When a two-wheeled rover docks, this part on top of its boom finds its seat in a funnel of 18 degrees half angle, which would measure 150 mm across at the part's base and 46 mm at 160 mm above it. The funnel has two opposite windows that narrow to 12.2 mm slots, which end in a half round centred 111 mm up and reach out to 52 mm from the axis, and they must pass 200 N m of steering torque; below the base lies a 10 mm plate with a 120 mm bore and six 5.5 mm holes evenly on a 130 mm circle, with each window midway between two of them, and above, a 32 mm tube carries on along the axis. A 4 mm tether runs through the middle and may bend over no edge sharper than 12 mm radius; two are needed a year.

The outside copies the funnel: 18 degrees and 160 mm high, with the lowest 3 mm straight at 148 mm. I turn it from 6061-T6 and leave it bare. It slides home with dust on it, so its wear is to be tested.

For the torque, two 12 mm dowel pins are pressed into radial holes 110 mm up. The holes run in to 17 mm from the axis, so each pin sits 22 mm deep and stands out 13 mm, into the slot. Each carries 200 / (2 x 0.046) = 2.2 kN, 19 MPa in shear.

Up to 92 mm the cone is hollow, with a wall that thins to 5 mm above the screws. There a floor begins, with a 26 mm throat rounded to 12 mm for the tether. Above it the metal stays solid round the pins, and a socket 40 mm deep takes the tube, which is bonded in. A 119.95 mm spigot and six M5 threads join the base to its plate.

The part in OpenSCAD (millimetres):

```openscad
// Boom cone.

$fn = 96;

TETHER_BEND = 12;
PITCH = 0.8;  // M5
PILOT_PLAY = 0.05;
GLUE_GAP = 0.1;
PIN_PRESS = 0.03;
PILOT = 2;  // length of a centring spigot
LEAD = 0.5;  // lead-in chamfer
CONE_D = 150;
CONE_ANGLE = 18;
CONE_H = 160;
CONE_WALL = 5;
CONE_CIRCLE = 130;
CONE_PILOT = 120;
// two radial pins take the steering torque; they pass the funnel's mouth with the boom 4 degrees out of line
KEY_Z = 110;
KEY_R = 17;
KEY_D = 12;
KEY_L = 35;
BOOM_D = 32;
BOOM_WALL = 3;
BOOM_SOCKET = 120;

module ring(count, circle, z = 0, start = 0) {
    for (k = [0 : count - 1])
        rotate([0, 0, start + 360 * k / count])
            translate([circle / 2, 0, z])
                children();
}

// Blind threads: the tap drill goes three pitches deeper and ends in its point.
module tap(d, depth, pitch) {
    core = d - pitch;
    deep = depth + 3 * pitch;
    rotate_extrude()
        polygon([
            [0, 1], [d / 2, 1], [d / 2, -depth], [core / 2, -depth],
            [core / 2, -deep], [0, -deep - 0.3 * core]
        ]);
}

function cone_at(z) = CONE_D - 2 * z * tan(CONE_ANGLE);

spigot = CONE_PILOT - PILOT_PLAY;
hollow = CONE_PILOT - 4;
throat = BOOM_D - 2 * BOOM_WALL;
bell = KEY_Z - KEY_D / 2 - TETHER_BEND;
knee = (CONE_D - 2 * CONE_WALL - hollow) / 2 / tan(CONE_ANGLE);
socket = BOOM_D + GLUE_GAP;
rim = 1;  // chamfer of the top edge, along both faces

module body() {
    rotate_extrude($fn = 288)
        polygon(concat(
            [
                [hollow / 2, -PILOT],
                [spigot / 2 - LEAD, -PILOT],
                [spigot / 2, -PILOT + LEAD],
                [spigot / 2, 0],
                [cone_at(3) / 2, 0],
                [cone_at(3) / 2, 3],
                [cone_at(CONE_H) / 2 + rim * sin(CONE_ANGLE), CONE_H - rim * cos(CONE_ANGLE)],
                [cone_at(CONE_H) / 2 - rim, CONE_H],
                [socket / 2 + LEAD, CONE_H],
                [socket / 2, CONE_H - LEAD],
                [socket / 2, BOOM_SOCKET],
                [throat / 2, BOOM_SOCKET]
            ],
            // rounded mouth of the throat
            [for (a = [180 : 3.75 : 270])
                [throat / 2 + TETHER_BEND + TETHER_BEND * cos(a),
                 bell + TETHER_BEND + TETHER_BEND * sin(a)]],
            [
                [cone_at(bell) / 2 - CONE_WALL, bell],
                [hollow / 2, knee]
            ]
        ));
}

difference() {
    body();
    ring(6, CONE_CIRCLE, 0, 30)
        rotate([180, 0, 0])
            tap(5, 11, PITCH);
    ring(2, 2 * KEY_R, KEY_Z)
        rotate([0, 90, 0])
            cylinder(d = KEY_D - PIN_PRESS, h = KEY_L);
}
```
